The control box of an outdoor switchgear unit holds relays and batteries, and weighs about 80 kg complete. This is its side wall. Measure from the box's lower front corner.

- Close the end of a folded sheet that forms floor, back and top. That sheet is 900 high over its outside, and its back ends at depth 300.
- A front frame covers the first 2 mm of depth.
- The box is lowered into place from above by two sling hooks, one at each side, at mid-depth. A hook's tip is up to 20 thick.
- Either wall must be able to take the whole weight for a moment.
- The headroom above the box is 170.
- Door hinges are welded to the left wall.
- Sheltered from rain, but damp.
- Two per box, 240 a year.

One flat blank can serve both ends if nothing on it is handed, so I keep it flat: 2 mm DC01, laser-cut, with no folds. The neighbouring sheet already has the bends that stiffen the box.

The wall covers depths 2 to 300 and heights 0 to 900, so its edges meet the folded sheet's outer corners and can be seam-welded from outside. Bare DC01 rusts in the damp, so the box is painted after welding.

For lifting, the wall itself grows an ear instead of carrying a welded lug. It is 60 wide, rounded, and rises 50 above the top at mid-depth, well inside the headroom. Its 25 hole, centred 20 above the box, takes the hook.

Above the hole 17.5 of metal remains. If one ear takes all 800 N, the two shear paths of 17.5 x 2 see 800 / 70 = 11 MPa. Thin sheet is enough for a pull straight up.

It is not enough for a pull that leans inward, as the legs of a sling do when they meet at one crane hook. At 30 degrees from upright, 800 N of weight brings 800 x tan 30 = 462 N sideways. The hook bears 32.5 above the box, and the ear's section modulus is 60 x 2² / 6 = 40 mm³, so the ear sees 462 x 32.5 / 40 = 375 MPa. DC01 yields at 280 or less, and the ear would fold over. So lift the box only from a spreader bar that holds the two hooks 760 apart, the box's width, with both legs upright.

The model, in OpenSCAD:

```openscad
// Box side.

$fn = 96;

BOX_H = 900;
BOX_D = 300;
BOX_T = 2;
// for the hooks of a sling
BOX_EAR = 60;
BOX_EAR_HOLE = 25;
BOX_EAR_AT = [BOX_D / 2, BOX_H + 20];

// A rectangle between two values on each axis.
module patch(us, vs) {
    translate([us[0], vs[0]])
        square([us[1] - us[0], vs[1] - vs[0]]);
}

// A slot between two centres.
module slot(a, b, width) {
    hull()
        for (p = [a, b])
            translate(p) circle(d = width);
}

module side() {
    rotate([90, 0, 90])
        linear_extrude(height = BOX_T)
            difference() {
                union() {
                    patch([BOX_T, BOX_D], [0, BOX_H]);
                    slot([BOX_EAR_AT[0], BOX_H - BOX_EAR], BOX_EAR_AT, BOX_EAR);
                }
                translate(BOX_EAR_AT) circle(d = BOX_EAR_HOLE);
            }
}

side();
```
